We build a servo stator from a toothed inner core, whose finished coils go on from outside, and an outer ring of sheets that closes the magnetic path and grips the teeth. Please design the sheet for that ring.

From the motor's axis: twelve teeth, one every 30° and one of them straight down, 4.6 wide, ending at radius 25.7. Between them the coils end in flats at radius 24.7. The frame's bore is 56.00 and must hold the ring against 4.8 N m when warm.

Each tooth brings up to about 1.6 T, at 250 Hz in normal running and 500 Hz at top speed. The inner core has 114 sheets of 0.35, and each outer sheet lines up with one of them. A fixture must find the ring's angle when it goes into the frame.

That makes 5.7 million sheets a year.

At 250 to 500 Hz the ring needs thin, insulated sheet, so it is M270-35A at 0.35 mm with an insulating coat. A progressive die pierces the opening and notch, then blanks the ring.

The outside is 56.08 mm, 0.08 mm tight in the frame. The opening is a twelve-sided figure with flats at radius 24.8, 0.1 mm clear of the coils.

Each tooth end enters a socket 4.64 mm wide that ends at radius 25.68. That is 0.02 mm tight at the end and 0.02 mm free at each side, so the grip is radial and leaves little air gap. Heating the ring by about 65 K takes up the 0.02 mm; the fixture goes hotter to drop it on.

Apart from the notch, the narrowest section is 2.27 mm, at the sockets' corners. It carries half a tooth's flux: 1.6 × 2.3/2.27 = 1.62 T.

The locating notch, 2 mm wide and 0.64 mm deep (0.6 mm from the frame's bore), sits behind the lowest tooth, where the flux parts to both sides and little crosses it.

CAD program (CadQuery, mm):

```python
"""Yoke lamination."""

import math

import cadquery as cq

SLOTS = 12
SHEET_T = 0.35
STATOR_D = 56
STATOR_BORE = 34.4
SHRINK_FIT = 0.08
TOOTH_W = 4.6
YOKE_AT = 24.8
TOOTH_END = 25.7
SLOT_CORNER = 0.2
YOKE_GRIP, SOCKET_PLAY = 0.02, 0.02  # at each tooth's end, and beside it
KEY_NOTCH_W, KEY_NOTCH_DEPTH = 2, 0.6  # the shrinking fixture clocks the core to the frame by this notch
HALF_SLOT = 180 / SLOTS


def dodecagon(across_flats):
    return (
        cq.Workplane("XY")
        .polygon(SLOTS, across_flats / math.cos(math.radians(HALF_SLOT)))
        .extrude(SHEET_T)
        .rotate((0, 0, 0), (0, 0, 1), HALF_SLOT)
    )


def teeth(width, end):
    tooth = (
        cq.Workplane("XY")
        .box(end - STATOR_BORE / 2, width, SHEET_T, centered=(False, True, False))
        .edges("|Z")
        .fillet(SLOT_CORNER)
        .val()
    )
    return (
        cq.Workplane("XY")
        .polarArray(STATOR_BORE / 2, 0, 360, SLOTS)
        .eachpoint(lambda loc: tooth.moved(loc))
    )


def yoke_opening():
    return dodecagon(2 * YOKE_AT).union(
        teeth(TOOTH_W + 2 * SOCKET_PLAY, TOOTH_END - YOKE_GRIP)
    )


def key_notch():
    return (
        cq.Workplane("XY")
        .box(KEY_NOTCH_W, KEY_NOTCH_W, SHEET_T, centered=(True, False, False))
        .edges("|Z")
        .fillet(SLOT_CORNER)
        .translate((0, KEY_NOTCH_DEPTH - STATOR_D / 2 - KEY_NOTCH_W, 0))
    )


result = (
    cq.Workplane("XY")
    .circle((STATOR_D + SHRINK_FIT) / 2)
    .extrude(SHEET_T)
    .cut(yoke_opening())
    .cut(key_notch())
)
```
